Regulator, gauge and valve for each glue barrel sit in a sheet box at the side of a dispenser. The box is open at the back and along most of both sides. Please close it; we need 800 a year.

Origin: bottom of the box's front face, in the middle. The box is 76 mm wide and 205 mm high. Its side flanges end 38 mm back. Its top and bottom run back to 98.5 mm, where they turn into lips with M4 nuts at heights 11.5 and 193.5 mm, on the centre line. A hanger plate with matching holes carries the box from behind.

The next box stands 2 mm away. An air tube and a valve lead enter at the back through a grommet for a 20 mm hole, 11 mm to the right and 64 mm up. Fitters open the box for service.

With 2 mm to the next box, neither flanges nor screw heads can stand out at the sides. The cover is therefore a plain U of 1.5 mm DC01, laser-cut, bent twice and powder-coated. Its outside is 76 mm wide, flush with the box.

The back lies on the box's lips, with its inner face at 98.5 mm and its outer face at 100 mm. The sides reach forward to 38.5 mm and leave a 0.5 mm joint to the box's flanges. The full 205 mm height covers the edges of top and bottom.

The cover needs no screws of its own. Two 4.5 mm holes let the hanger's M4 screws pass into the box's nuts and clamp it between the two. Once the box is off its hanger, the cover pulls straight back. The 20 mm hole takes the grommet.

The part in build123d (millimetres):

```python
"""Air box cover."""

import math
from build123d import *

BACK = (0, 1, 0)
UP = (0, 0, 1)
SIDES, CUT = (-1, 1), Mode.SUBTRACT
CLEAR = {3: 3.4, 4: 4.5, 5: 5.5, 6: 6.6, 8: 9}
SHEET = 1.5
BOX_W = 76
BOX_D = 100
BOX_H = 205
BOX_SIDE = 38
BOX_NUT = 91
GROMMET_AT = (11, 64)


def rect(a, b):
    return [(a[0], b[0]), (a[1], b[0]), (a[1], b[1]), (a[0], b[1])]


def facing(point, way):
    return Location(Plane(point, z_dir=way))


def outline(points, radius=0):
    """A face through the corners; a third number is that corner's own radius."""
    if sum(p[0] * q[1] - q[0] * p[1] for p, q in zip(points, points[1:] + points[:1])) < 0:
        points = points[::-1]
    face = Face(Wire.make_polygon([p[:2] for p in points]))
    for p in points:
        if r := p[2] if len(p) > 2 else radius:
            face = face.fillet_2d(r, [min(face.vertices(), key=lambda v: math.dist((v.X, v.Y), p[:2]))])
    return face


def pad(along, sketch, span, mode=Mode.ADD):
    """Extrudes a sketch, drawn on the other two axes in their order, over a span."""
    plane = {"x": Plane.YZ.offset(min(span)), "y": Plane.XZ.offset(-max(span)), "z": Plane.XY.offset(min(span))}[along]
    extrude(plane * sketch, abs(span[1] - span[0]), dir=plane.z_dir, mode=mode)


def turned(profile, points=((0, 0, 0),), way=UP, mode=Mode.ADD):
    """Revolves a (radius, height) profile about way, at each point."""
    solid = Solid.revolve(Plane.XZ * outline(profile), 360, Axis.Z)
    with Locations(*[facing(p, way) for p in points]):
        add(solid, mode=mode)


def rod(d, span, points=((0, 0, 0),), way=UP, mode=Mode.ADD):
    turned(rect((0, d / 2), span), points, way, mode)


def drill(d, depth, points, way=UP):
    """Holes from their mouths; way points out of the face."""
    rod(d, (-depth, 0), points, way, CUT)


def folded(points, t=SHEET):
    """The section of a sheet with square bends, inside radius t; the metal lies left of the line."""
    ways = [(Vector(*q) - Vector(*p)).normalized() for p, q in zip(points, points[1:])]
    near, far = [], []
    for p, a, b in zip(points, ways[:1] + ways, ways + ways[-1:]):
        turn = round(a.cross(b).Z)
        shift = (a + b if turn else a) * t
        near.append((*p, {1: 2 * t, 0: 0, -1: t}[turn]))
        far.append((p[0] - shift.Y, p[1] + shift.X, {1: t, 0: 0, -1: 2 * t}[turn]))
    return outline(near + far[::-1])


with BuildPart() as cover:
    pad("z", folded([(BOX_W / 2, BOX_SIDE + 0.5), (BOX_W / 2, BOX_D), (-BOX_W / 2, BOX_D), (-BOX_W / 2, BOX_SIDE + 0.5)]), (0, BOX_H))
    drill(CLEAR[4], SHEET, [(0, BOX_D, BOX_H / 2 + s * BOX_NUT) for s in SIDES], BACK)
    drill(20, SHEET, [(GROMMET_AT[0], BOX_D, GROMMET_AT[1])], BACK)

result = cover.part
```
